A wafer chuck turns a few degrees on a hub, and the hub turns on this fixed post. 150 posts a year. Heights are from the plate that the post stands on.

- Plate: a 20 mm bore centres the post. Four M5 screws come up through it on a 48 mm circle and reach 7.5 mm above it.
- Bearings: an angular-contact pair, each 30 x 55 x 13 mm, sits from 12.5 and from 76.5 mm up. A loose spacer of 36 mm outside diameter parts the inner rings.
- A slotted nut M30 x 1.5, 7 mm thick, clamps rings and spacer from above.
- The hub, 73 mm across, turns from 11.5 mm upward. A plate closes it 101.5 mm up.
- Probes press on the wafer's edge with 200 N, 100 mm off the axis. The chuck must hardly tilt.

Probes tilt the hub with 200 N x 0.1 m = 20 N m. Over the 64 mm between the bearings that is 310 N on each. In the post's 29 mm waist it makes at most 20,000 / 2,394 = 8 MPa, so the post is sized by its bearings and for stiffness, not for strength.

It is turned from 303 stainless in one piece. Both 30 mm seats, the 36 mm shoulder under the lower ring and the M30 x 1.5 thread are cut in one chucking, which keeps the two bearings in line. Between the seats the post is 1 mm thinner, so the lower ring slides freely over that length.

The foot is 60 mm wide and 9.5 mm thick, and stays 2 mm below the turning hub. As the hub covers it, the foot is tapped M5 for screws from below. A 19.96 mm pilot, 4 mm long, centres it in the plate.

A groove of 27.7 mm diameter below the thread gives the threading tool its run-out. The post ends 3 mm under the closing plate.

The part in FreeCAD (millimetres):

```python
"""Theta post."""

from math import cos, radians, sin
import FreeCAD as App
import Part
from FreeCAD import Vector

PEDESTAL_Z = 93.5
LEAD_IN = 0.5
HUB_BEARING = (30, 55, 13)
HUB_BEARINGS_Z = (106, 170)
POST_FOOT_D, POST_FOOT_T, POST_CIRCLE, POST_PILOT_D, POST_PILOT_L, POST_SHOULDER_D = 60, 9.5, 48, 20, 4, 36
POST_THREAD_L = 8
POST_RELIEF_D = 27.7
POST_RELIEF_W = 3
POST_WAIST_D = 29


def circle(d, n, start=0):
    return [(d / 2 * cos(radians(start + 360 * i / n)), d / 2 * sin(radians(start + 360 * i / n))) for i in range(n)]


def turned(profile):
    """Revolves a profile of (radius, z) about Z."""
    points = [Vector(x, 0, z) for x, z in profile]
    face = Part.Face(Part.makePolygon(points + points[:1]))
    return face.revolve(Vector(0, 0, 0), Vector(0, 0, 1), 360)


def tap(places, size, depth):
    """Tapped holes."""
    return [Part.makeCylinder(size / 2, depth, Vector(x, y, 0)) for x, y in places]


POST_SEATS = [z - PEDESTAL_Z for z in HUB_BEARINGS_Z]
POST_THREAD_Z = POST_SEATS[1] + HUB_BEARING[2] + 1
POST_WAIST = [(HUB_BEARING[0] / 2, POST_SEATS[0] + HUB_BEARING[2]), (POST_WAIST_D / 2, POST_SEATS[0] + HUB_BEARING[2] + 2),
              (POST_WAIST_D / 2, POST_SEATS[1] - 2), (HUB_BEARING[0] / 2, POST_SEATS[1])]

r, end, pilot = HUB_BEARING[0] / 2, POST_THREAD_Z + POST_THREAD_L, POST_PILOT_D / 2 - 0.02
foot, shoulder, relief = POST_FOOT_D / 2, POST_SHOULDER_D / 2, POST_RELIEF_D / 2
post = turned([(0, -POST_PILOT_L), (pilot - LEAD_IN, -POST_PILOT_L), (pilot, LEAD_IN - POST_PILOT_L), (pilot, 0),
               (foot, 0), (foot, POST_FOOT_T - LEAD_IN), (foot - LEAD_IN, POST_FOOT_T), (shoulder, POST_FOOT_T),
               (shoulder, POST_SEATS[0]), (r, POST_SEATS[0]), *POST_WAIST,
               (r, POST_THREAD_Z - POST_RELIEF_W), (relief, POST_THREAD_Z - POST_RELIEF_W),
               (relief, POST_THREAD_Z), (r, POST_THREAD_Z), (r, end - 1), (r - 1, end), (0, end)])
post = post.cut(tap(circle(POST_CIRCLE, 4, 45), 5, POST_FOOT_T))

result = post
Part.show(result)
```
